When a server's second card slot is empty, its window in the front panel must still be closed, while some cooling air should pass. The cover takes the place of a low-profile PCIe bracket: 79.2 x 18.42 mm, a 10.2 mm wide tip and a 19.05 mm wide tab. It lies against the back of the panel. Measured from the tab and the cover's long centreline, the window runs from x = -3.5 to 63.7 mm and 6 mm to either side. One M3 screw holds the tab, 9.2 mm below the centreline and 5.08 mm in front of the cover's outer face; the cover has to lift off it when it is only loosened. A stop behind the tip, at x = 78 mm, keeps that end in place. 2,000 a year.

Nothing loads this cover but its own screw, so 0.8 mm galvanised steel is enough. It is laser-cut and bent once; zinc-coated sheet needs no finishing afterwards.

The outline copies the card bracket that it replaces, so the same screw and the same stop hold it. The tab's notch is 4.4 mm wide and open at the lower edge. The cover therefore rises off the loosened screw, and the screw stays in the panel.

Two rows of ten 4.2 mm holes at 5.5 mm pitch let air through. They run from x = 12 to 61.5 mm and so stay within the window's length. The upper row is centred 4.8 mm above the centreline, so the panel's edge hides the top 0.9 mm of those holes.

The model, in CadQuery:

```python
"""Short slot cover."""

import cadquery as cq

VENT_PITCH = 5.5
BRACKET_T = 0.8
BRACKET_W = 18.42
LOW = 79.2
TAB_W = 19.05
TAB_OFFSET = 3.17
TAB_NOTCH = 5.08


def columns(first, count, rows):
    return [(first + VENT_PITCH * k, z) for k in range(count) for z in rows]


def bracket_tab(start, end):
    return (
        cq.Workplane("XZ", origin=(0, start, 0))
        .moveTo(6, -BRACKET_T)
        .lineTo(2 * BRACKET_T, -BRACKET_T)
        .tangentArcPoint((0, BRACKET_T), relative=False)
        .lineTo(0, 11.4)
        .lineTo(BRACKET_T, 11.4)
        .lineTo(BRACKET_T, BRACKET_T)
        .tangentArcPoint((2 * BRACKET_T, 0), relative=False)
        .lineTo(6, 0)
        .close()
        .extrude(start - end)
    )


def slot_bracket(length):
    """A PCIe bracket, lying along x from its tab; the outside is up. Its notch lifts off the loosened screw."""
    half, tip = BRACKET_W / 2, 10.2 / 2
    tab = bracket_tab(-half - TAB_OFFSET, TAB_W - half - TAB_OFFSET)
    plate = (
        cq.Workplane("XY")
        .polyline([(3, -half), (length - 11.4, -half), (length - 7.3, -tip), (length, -tip), (length, tip), (length - 7.3, tip), (length - 11.4, half), (3, half)])
        .close()
        .extrude(-BRACKET_T)
    )
    notch = (
        cq.Workplane("YZ")
        .center(-half - 2, TAB_NOTCH)
        .slot2D(4 + 4.4, 4.4)
        .extrude(BRACKET_T)
    )
    return tab.union(plate).cut(notch)


vents = (
    cq.Workplane("XY")
    .pushPoints(columns(12, 10, [-0.6, 4.8]))
    .circle(4.2 / 2)
    .extrude(-BRACKET_T)
)
cover = slot_bracket(LOW).cut(vents)

result = cover
```
